A small gas spring slows the falling side guard of a stretcher and needs a stud at each end, one on a swinging arm and one on a fixed bracket. Across the mechanism, from the arm plate's outer face as zero, the bracket's plate reaches from 1.5 to 7.5 mm and has a 10.2 mm hole, while the arm's plate has none. The spring's eyes are 6 mm thick with a 6.1 mm bore, and their middle runs at 20.7 mm. Allow 500 N across the stud as the spring checks the fall. Both ends should use one part: four a stretcher, 8,000 a year.

The stud has a 10 mm body, 16 mm long, and a 5.95 mm pin for the eye. On the arm it is welded to the outer face, so its shoulder is at 16 mm. On the bracket it passes through the hole, starts flush with the inner face and has its shoulder at 17.5. The eye begins at 17.7, so it clears both.

That 1.5 mm difference also sets the pin: 8.2 mm between shoulder and clip groove holds the 6 mm eye in either place. A 4 mm groove takes an E-clip, so the spring can be changed without tools for threads.

At the arm's weld, 500 N × 20.7 mm on a 10 mm round gives 105 MPa. The pin sees up to about 126 MPa with the eye against the clip. S355 bar covers both. The stud is turned and grooved in one chucking.

The model, in CadQuery:

```python
"""Damper stud."""

import cadquery as cq

CLIP = {6: (4, 9, 0.7), 8: (7, 14, 0.9), 10: (8, 16, 1), 12: (10, 20, 1.2)}  # DIN 6799 by pin size: groove, outside, thickness
DAMPER_STUD = (16, 8.2)

(groove, _, clip), (body, length), r = CLIP[6], DAMPER_STUD, 2.975
z, end = body + length, body + length + clip + 2

result = (
    cq.Workplane("XZ")
    .polyline([
        (0, 0), (5, 0), (5, body), (r, body), (r, z), (groove / 2, z),
        (groove / 2, z + clip + 0.1), (r, z + clip + 0.1), (r, end), (0, end),
    ])
    .close()
    .revolve(360, (0, 0, 0), (0, 1, 0))
)
```
